A tall, light robot trips over its own tyre when someone pulls it sideways. A ring outside each tyre should take over as the robot leans, and let it slide.

- Tyre: 150 mm across, 40 mm wide, with 5 mm rounded shoulders.
- Seat: a 130 mm rim that runs 14 mm beyond the tyre. Its last 2 mm is a lip 134 mm across. The ring goes on from the tyre's side, before the tyre is bonded.
- Upright on a level floor, the ring must not touch.
- By a lean of 4° it must have lifted the tyre clear.
- It then carries about 180 N on its edge, and must slide on smooth floors at less than 35 N.
- Nothing may reach more than 15 mm beyond the tyre, where a cover passes.
- Ten a year; renewed with the tyres.

Sliding at 35 N under 180 N means a friction below 0.19. PTFE gives about 0.1 on smooth floors, so it slides at some 18 N; that value has to be tried on the real ones.

The outside is 148 mm, which leaves 1 mm to the floor. The ring is 14 mm wide with a 1.5 mm chamfer, so its contact edge lies 12.5 mm beyond the tyre and 17.5 mm from the flat tread. Pressed up by the floor, the ring takes up its play on the rim and sits 0.1 mm higher, so the tyre lifts at 1.1/17.5, or 3.6°. A narrower ring would need more lean.

The bore is 130.2 mm, an easy slip fit on the rim. A rebate in the outer face takes the lip, so the ring comes out flush with the rim's end and is held by its shape, with no glue on PTFE. It is turned and bored from tube in one chucking.

The model, in OpenSCAD:

```openscad
// Glide ring. Shut in between the rim's lip and the bonded tyre. Pulled over sideways, the robot comes down on its edge, which lifts
// the tyre off the floor: it slides after the hand instead of tripping over the tyre, and drops back when let go.

$fn = 360;

LEAD = 0.5;
RIM_D = 130;

// an anti-tip ring outside each tyre, 1 off the floor and 3 inside the cover
GLIDE_D = 148;
GLIDE_W = 14;
GLIDE_EDGE = 1.5;
GLIDE_PLAY = 0.2;
RIM_LIP = [134, 2];

// A solid of revolution about Z from its [diameter, z] corners.
module turned(profile) {
    rotate_extrude()
        polygon([for (p = profile) [p[0] / 2, p[1]]]);
}

GLIDE_BORE = RIM_D + GLIDE_PLAY;
GLIDE_REBATE = RIM_LIP[0] + 2 * GLIDE_PLAY;
GLIDE_SEAT = GLIDE_W - RIM_LIP[1];

GLIDE_OUTSIDE = [
    [GLIDE_D, 0],
    [GLIDE_D, GLIDE_W - GLIDE_EDGE],
    [GLIDE_D - 2 * GLIDE_EDGE, GLIDE_W]
];
GLIDE_INSIDE = [
    [GLIDE_REBATE, GLIDE_W],
    [GLIDE_REBATE, GLIDE_SEAT],
    [GLIDE_BORE + 2 * LEAD, GLIDE_SEAT],
    [GLIDE_BORE, GLIDE_SEAT - LEAD],
    [GLIDE_BORE, 0]
];

turned(concat(GLIDE_INSIDE, GLIDE_OUTSIDE));
```
